The control screen of a press brake hangs from a swinging arm. At its foot the arm, a steel tube 70 outside and 54 inside, stands upright in a steel socket and turns through 70 degrees by hand. I want a bush between the tube's end and the socket's floor.

Datum is the top of that floor. The floor is 12 thick and has a 50 mm hole in the middle. The socket's bore above it is 70.3. Arm and screen weigh about 550 N; the socket's wall takes the tilting load, not the bush.

The screen's cable comes down inside the tube and leaves through the hole. It twists at every swing and must not chafe on steel. One per machine, 150 a year.

The bush has two tasks: carry the turning arm and shield the cable. Acetal slides on steel without upkeep and is soft to a cable. At 150 a year it is turned from tube, in two chuckings, rather than moulded.

A flange 69 across and 3 thick lies on the socket's floor under the tube's end. The tube bears on about 1,450 mm² of it, so 550 N makes 0.4 MPa.

Below the flange a sleeve of 49.7 drops through the 50 mm hole and centres the bush. It is 15 long and stands 3 mm out beneath the floor, so the cable cannot touch the hole's lower edge. The bore is 42, smaller than the tube's 54, which also keeps the cable off the tube's end. Both rims of the bore are rounded by 2 where the cable bends over them.

The model, in FreeCAD:

```python
"""Pendant bush. The arm turns on its flange, and its sleeve keeps the cable off the socket's edges.
z counts up from the shop floor: the datum, the top of the socket's floor, lies at z = 2002."""

import FreeCAD as App
import Part
from FreeCAD import Vector

TUBE_D = 70
SOCKET_Z = (1990, 2150)
SOCKET_FLOOR = 12
SOCKET_MOUTH = 50
FOOT_BUSH_T, FOOT_BUSH_BORE = 3, 42
SOCKET_SEAT = SOCKET_Z[0] + SOCKET_FLOOR
TUBE_FOOT = SOCKET_SEAT + FOOT_BUSH_T

bore, sleeve, rim, low = FOOT_BUSH_BORE / 2, SOCKET_MOUTH / 2 - 0.15, TUBE_D / 2 - 0.5, SOCKET_Z[0] - FOOT_BUSH_T
bush = Part.makeCylinder(sleeve, SOCKET_SEAT - low, Vector(0, 0, low))
bush = bush.fuse(Part.makeCylinder(rim, FOOT_BUSH_T, Vector(0, 0, SOCKET_SEAT)))
bush = bush.cut(Part.makeCylinder(bore, TUBE_FOOT - low + 2, Vector(0, 0, low - 1))).removeSplitter()

# Both mouths of the bore are rounded
mouths = [e for e in bush.Edges if isinstance(e.Curve, Part.Circle) and abs(e.Curve.Radius - bore) < 1e-6]
bush = bush.makeFillet(2, mouths)

result = bush
Part.show(result)
```
